The middle of a pallet vehicle's top needs a removable deck over the batteries and controls. Pallets ride on chains beside it, so it sees only leaning hands and tools, and it keeps off dust and drips.

Datum: the vehicle's centre, X along it, with the finished top at height 450.
- Two beam flanges carry the deck at height 448; their inner edges are at X ±335. They have M4 threads at (±355, ±250), (±355, ±332), (±355, ±548) and (±408, ±197).
- Chain adjusters, turned from above through 14 mm holes centred at X ±436, must stay open.
- Side covers begin at Y ±618.
- Controls below need a central hatch opening, 360 x 540 mm. The hatch's frame and four stiffening channels are spot welded underneath.

The welded frame scatters by a millimetre or so. We build 120 a year.

The top must lie 2 mm above the flanges, so the deck is 2 mm DC01, laser-cut and powder coated. One sheet covers the openings over both battery bays and the controls, with few seams for drips.

It reaches X ±422, which gives the screws a good lap on the flanges and stays 7 mm clear of the adjusters' holes. Along Y it ends at ±617, 1 mm from the side covers.

Both those edges are folded down 24 mm to stiffen them. The folds stop at X ±330, because further out they would hit the beam flanges. There the sheet ends at Y ±611, clear of the bends and 7 mm from the side covers; a thin stainless sill, bonded on top along each of these edges, reaches out to ±617 and covers the step.

The hatch opening is cut with 2 mm corners. Sixteen 6 mm holes take M4 screws with large washers. The extra 2 mm absorbs the frame's scatter, and the washers hide it. Cut edges are broken by 0.3 mm while the sheet is flat, because fitters handle it at each battery change.

CAD program (build123d, mm):

```python
"""Deck. Origin at the vehicle's centre, on the finished top: Z 0 here is height 450 in the vehicle."""

from build123d import *

SKIN, SKIN_BEND = 2, 2
EDGE_BREAK, SCREW_HOLE = 0.3, 14  # the open cut edges of large plates and covers are brushed off so far, but not in holes up to this size
COVER_HOLE = 6  # the washer of an M4 cover screw hides it; it takes up the scatter of the welded frames
STRAND_X = 485
BEAM_GAP = 50
INNER_FLANGE = 125
DECK_HALF = 422
DECK_EDGE = 617
DECK_PLATE_AT = (392, 291)
DECK_PLATE_HOLES = [(-37, -41), (-37, 41)]
PLATE_SCREWS = [(DECK_PLATE_AT[0] + x, s * DECK_PLATE_AT[1] + y) for s in (-1, 1) for x, y in DECK_PLATE_HOLES]
DECK_SCREWS = [(x, s * y) for s in (-1, 1) for x, y in ((355, 548), (408, 197))]
HATCH_OPENING = (360, 540)


def strip(plane, points, t, bend):
    """Section of folded sheet: the points follow one face, the metal lies to their left."""
    points = [Vector(*p) for p in points]
    ways = [(b - a).normalized() for a, b in zip(points, points[1:])]
    lefts = [Vector(-w.Y, w.X) for w in ways]
    other = [p + (a + b) * (t / (1 + a.dot(b))) for p, a, b in zip(points, lefts[:1] + lefts, lefts + lefts[-1:])]
    with BuildSketch(plane) as section:
        Polygon(*[(p.X, p.Y) for p in points + other[::-1]], align=None)
        for near, far, a, b in zip(points[1:], other[1:], ways, ways[1:]):
            inside, outside = (far, near) if a.cross(b).Z > 0 else (near, far)
            fillet(section.vertices().sort_by_distance(inside)[0], bend)
            fillet(section.vertices().sort_by_distance(outside)[0], bend + t)
    return section.sketch


def holes(plane, points, d, depth):
    """Holes at points of a plane, so deep to both sides of it."""
    with Locations(plane), Locations(*points):
        Hole(d / 2, depth)


def break_edges(piece, t, size):
    """Chamfers the cut edges of sheet of thickness t on both sides; size 0 leaves the blank as the laser cuts it."""
    if size:
        cuts = [face for face in piece.faces() if 2 * face.area < t * sum(edge.length for edge in face.edges())]
        skins = {edge for face in piece.faces() if face not in cuts for edge in face.edges()}
        chamfer([edge for face in cuts for edge in face.edges() if edge in skins and not (edge.is_closed and 2 * edge.radius <= SCREW_HOLE)], size)


def both_sides(points):
    return [(s * a, b) for s in (-1, 1) for a, b in points]


DOWN = (Align.CENTER, Align.CENTER, Align.MAX)
INNER_CHEEK_X = STRAND_X - BEAM_GAP / 2
FLANGE_EDGE = INNER_CHEEK_X - INNER_FLANGE
DECK_SPAN = 2 * (FLANGE_EDGE - 5)
edge = EDGE_BREAK

with BuildPart() as deck:
    extrude(strip(Plane.YZ, [(DECK_EDGE, -24), (DECK_EDGE, 0), (-DECK_EDGE, 0), (-DECK_EDGE, -24)], SKIN, SKIN_BEND), DECK_SPAN / 2, both=True)
    Box(2 * DECK_HALF, 2 * (DECK_EDGE - 3 * SKIN), SKIN, align=DOWN)
    with BuildSketch():
        RectangleRounded(*HATCH_OPENING, 2)
    extrude(amount=-SKIN, mode=Mode.SUBTRACT)
    holes(Plane.XY, both_sides(DECK_SCREWS + PLATE_SCREWS), COVER_HOLE, SKIN)
    break_edges(deck, SKIN, edge)

result = deck.part
```
